Job: a half beam that carries one shoulder of a hanging robot. Its inner end butts squarely against the side of a 20 mm square main beam, flush above and below. That end is the datum.

A 5 mm dowel stands 10 mm out of the main beam, on the half beam's centre line, and must line the two up. At 107.6 mm from the datum a shoulder unit hangs on one side face. It locates by a tenon 18 mm wide, which reaches 3.5 mm in under the lower edge and 2 mm up. Directly above that axis, a 3 mm gauge pin drops vertically through the beam.

The shoulder's axis is 18.5 mm below the lower edge. Its arm, 15 mm square, rises 30° outward and must not touch the beam's end. The shoulder's torque reaches 2.8 N m, and a hand may push the arm's end, 135 mm beyond the axis, sideways with 150 N.

Fixings are M3 sliding nuts for 6 mm slots. Twenty are needed a year, for indoor use.

The butt end does the locating, so it is squared after sawing, and the shoulder's seat is measured from it. The stock is 20 x 20 slotted profile in 6063-T6, which takes the sliding nuts as bought.

The profile's 4.2 mm core hole is drilled out to 4.8 mm, then reamed to 5 mm for the dowel. It goes 13 mm deep, so the pin's 10 mm never bottoms and the faces close.

At 107.6 mm the lower edge loses a seat 18 mm wide and 2 mm high, on the shoulder's side only. The 3 mm gauge hole runs through the upper and lower slots and cuts just the core. The hand's push gives at most 150 × 242.6 = 36 N m at the butt end, under 60 MPa.

The beam is 120 mm long, which leaves 12.4 mm beyond the shoulder's axis. The rising arm then meets the end at about 36°, 6° past its need.

CAD program (build123d, mm):

```python
"""Short rail."""

import math
from build123d import *

SHOULDER_R = 117.6
RAIL, RAIL_CORNER, RAIL_BORE = 20, 1.5, 4.2
SLOT_MOUTH, SLOT, SLOT_LIP, SLOT_ROOM, SLOT_DEPTH, RAIL_WEB = 8.2, 6.2, 1.8, 11, 6.1, 1.5
LONG_RAIL = 260
SHORT_RAIL = (LONG_RAIL - RAIL) / 2
DOWEL = 5
DOWEL_DEPTH = 13
TENON_W = 18
HOUSED = 2
ZERO_PIN = 3  # with the arm level, a gauge pin drops through the rail into the hub, and the encoder's zero is taught


def rail_outline():
    """Corners of the profile's section."""
    half, floor = RAIL / 2, RAIL / 2 - SLOT_DEPTH
    web = RAIL_WEB / math.sqrt(2)
    flank = [(SLOT_MOUTH / 2, half), (SLOT / 2, half - (SLOT_MOUTH - SLOT) / 2), (SLOT / 2, half - SLOT_LIP),
             (SLOT_ROOM / 2, half - SLOT_LIP), (SLOT_ROOM / 2, SLOT_ROOM / 2 + web), (floor - web, floor)]
    side = [(half, half), *flank, *[(-x, y) for x, y in flank[::-1]]]
    return [(x * c - y * s, x * s + y * c) for c, s in ((1, 0), (0, 1), (-1, 0), (0, -1)) for x, y in side]


def rail(length):
    with BuildPart() as piece:
        with BuildSketch(Plane.YZ) as section:
            Polygon(*rail_outline(), align=None)
            fillet(section.vertices().sort_by_distance((0, 0, 0))[-4:], RAIL_CORNER)
            Circle(RAIL_BORE / 2, mode=Mode.SUBTRACT)
        extrude(amount=length)
    return piece.part


def shoulder_seat():
    """What a rail loses over a shoulder's axis: the tenon's housing, on the -y side, and the zero pin's hole."""
    with BuildPart() as seat:
        with Locations((0, 0, -RAIL / 2)):
            Box(TENON_W, RAIL / 2, HOUSED, align=(Align.CENTER, Align.MAX, Align.MIN))
        Cylinder(ZERO_PIN / 2, RAIL)
    return seat.part


with BuildPart() as piece:
    add(rail(SHORT_RAIL))
    Cylinder(DOWEL / 2, 2 * DOWEL_DEPTH, rotation=(0, 90, 0), mode=Mode.SUBTRACT)
    with Locations((SHOULDER_R - RAIL / 2, 0, 0)):
        add(shoulder_seat(), mode=Mode.SUBTRACT)

result = piece.part
```
